Around the still core of a robot joint motor turns a ring of 42 magnets, and this part holds them and closes their magnetic circuit, at up to 750 rpm and 15 N m. Measured from the output face, an aluminium hub of Ø106.48 fills the first 4.5 mm and drives the load. The magnets, Ø105.54 outside, reach from 5.5 to 26.5, and a fixed flange lies at 34.5, with a Ø105.8 step that comes down to 32.7. Parts may warm to 80 °C; 500 are made a year.

Flux has to pass from each magnet to the next through this wall, so it must be steel. S355 also has the strength for a press fit. It is turned from tube, with outside, magnet bore and hub seat in one chucking, and coated black.

At Ø109 outside and a bore of 105.6, the wall behind the magnets is 1.7 and the bond 0.03 thick. The hub seat is 106.4, so the hub presses in by 0.08: 206,000 x 0.08 / 106.4 = 155 MPa of hoop stress. At 80 °C the hub grows 0.07 more than the steel, which nearly doubles that to about 290 MPa, still under 355. The tightest fits come closer to yield, and only the hub's own give keeps them below it.

Beyond 27 the bore opens to 106.8 and passes the fixed step with 0.5 a side. The length of 34 leaves 0.5 to the flange.

CAD program (build123d, mm):

```python
"""Drum."""

from build123d import *

OUTER_D = 109
LENGTH = 49
COVER_T, FLANGE_T, RUNNING_GAP = 6.3, 8.2, 0.5  # taken off the motor's length: fixed cover, fixed flange, and the gap from flange to drum
EDGE, LEAD_IN, SEAM_EDGE = 0.5, 0.3, 0.15
DRUM_L = LENGTH - COVER_T - FLANGE_T - RUNNING_GAP
DRUM_ID, SKIRT_ID, SKIRT_H = 105.6, 106.8, 27
SEAT_D = 106.4
SEAT_H = 4.5


def half_section(corners):
    """The section of a turned piece from its corners: (diameter, z) or (diameter, z, chamfer)."""
    with BuildSketch(Plane.XZ) as section:
        with BuildLine():
            Polyline([(d / 2, z) for d, z, *_ in corners], close=True)
        make_face()
        for d, z, size in (c for c in corners if len(c) == 3):
            chamfer(section.vertices().sort_by_distance((d / 2, z, 0))[0], size)
    return section.sketch


section = half_section([
    (SEAT_D, 0, LEAD_IN), (OUTER_D, 0, EDGE), (OUTER_D, DRUM_L, SEAM_EDGE), (SKIRT_ID, DRUM_L, LEAD_IN), (SKIRT_ID, SKIRT_H),
    (DRUM_ID, SKIRT_H, LEAD_IN), (DRUM_ID, SEAT_H), (SEAT_D, SEAT_H)])
with BuildPart() as drum:
    revolve(section, Axis.Z)

result = drum.part
```
